The head of a robot puppy toy stands on its body and doesn't move. Its shell is split front from back, right through the neck. One part inside the head must hold its floor to the body and let the wires through.

Datum: centre of the head's underside, z up into the head, in mm.
- The floor is 2.4 thick. For draft, both its faces rise by 0.7° from the split at its centre toward front and back. It has a rectangular opening, 14.3 front to back and 22.3 across, shared by both half shells.
- The body's seat touches the underside at z 0. Two screws of 2.2 diameter come up through it at 7.5 to each side of centre, and reach z 4.5.
- Six thin wires pass with their plug, which measures 9.9 × 2.6.
- Children carry the toy by its head: 90 N of pull, and twisting.
- The part is put in before the head's halves close.
- Volume: 100,000 a year.

Two things pass through one opening: the screws' grip and a plug 9.9 mm wide. I put a 10.6 × 6.4 mm slot in the middle, long side front to back, and a screw boss on each side of it.

The lower part is a 14 × 22 mm key that fills the floor's opening with 0.15 mm to spare all round. Being rectangular, it stops the head from twisting, and it also keeps the two half shells in line. Above it a 22 × 29 mm flange, 1.6 mm thick, overlaps the floor by more than 3 mm on every side and takes the pull.

The key is 2.45 mm long, against a floor of 2.4. The screws therefore tighten it on the body, which leaves the floor 0.05 mm of play at the split. At the flange's front and rear edges, 11 mm away, the floor has risen by 0.13 mm, so the flange presses it down by 0.08 mm there. The floor gives that much by bending, and the head doesn't rattle. Each screw reaches 4.4 mm into its boss, 2.6 mm of it with full thread, for its 45 N. Injection-moulded ABS suits this, with the mould parted under the flange.

The part in CadQuery (millimetres):

```python
"""Neck sleeve. Its flange draws the floor of the head onto the torso; the head's wires pass through it.

The origin is in the middle of the head, 44 above the brief's datum: the head's underside is at z = NECK_Z.
"""

import math
import cadquery as cq

HEAD_WALL = 2.4
DRAFT = 0.7
PLAY = 0.15
PILOT_D = 1.8
BOSS_D = 4.6
SEAT_T = 1.6
NECK_Z = -44
NECK_KEY = (14, 22)
NECK_FLANGE = (22, 29)
NECK_SCREW_Y = 7.5
NECK_SLOT = (10.6, 6.4)  # passes the head's six-pole plug
BOTH = (1, -1)


def post(at, way, length, d, taper=DRAFT):
    """A boss, pin or hole: d across at its start, widening by taper along way."""
    end_r = d / 2 + length * math.tan(math.radians(taper))
    return cq.Solid.makeCone(d / 2, end_r, length, cq.Vector(at), cq.Vector(way))


def pilot(at, way, depth):
    """The cored hole for a thread-forming screw."""
    return post(cq.Vector(at) - cq.Vector(way) * 0.1, way, depth + 0.1, PILOT_D, -0.55)


def block(size, z0, z1, r, taper=DRAFT):
    """A pad or pocket: the centred rectangle size at z0, with corner radius r, widening by taper toward z1."""
    start = cq.Plane(origin=(0, 0, z0), xDir=(1, 0, 0), normal=(0, 0, z1 - z0))
    outline = cq.Sketch().rect(*size).vertices().fillet(r)
    return cq.Workplane(start).placeSketch(outline).extrude(abs(z1 - z0), taper=-taper)


under = NECK_Z + HEAD_WALL + PLAY
sleeve = block(NECK_KEY, under, NECK_Z + 0.1, r=1, taper=-DRAFT)
sleeve = sleeve.union(block(NECK_FLANGE, under, under + SEAT_T, r=5, taper=-DRAFT))
for s in BOTH:
    sleeve = sleeve.union(post((0, s * NECK_SCREW_Y, under + 6), (0, 0, -1), 5, BOSS_D))
for s in BOTH:
    sleeve = sleeve.cut(pilot((0, s * NECK_SCREW_Y, NECK_Z + 0.1), (0, 0, 1), 9))
sleeve = sleeve.cut(block(NECK_SLOT, NECK_Z, NECK_Z + 6, r=1.5))

result = sleeve
```
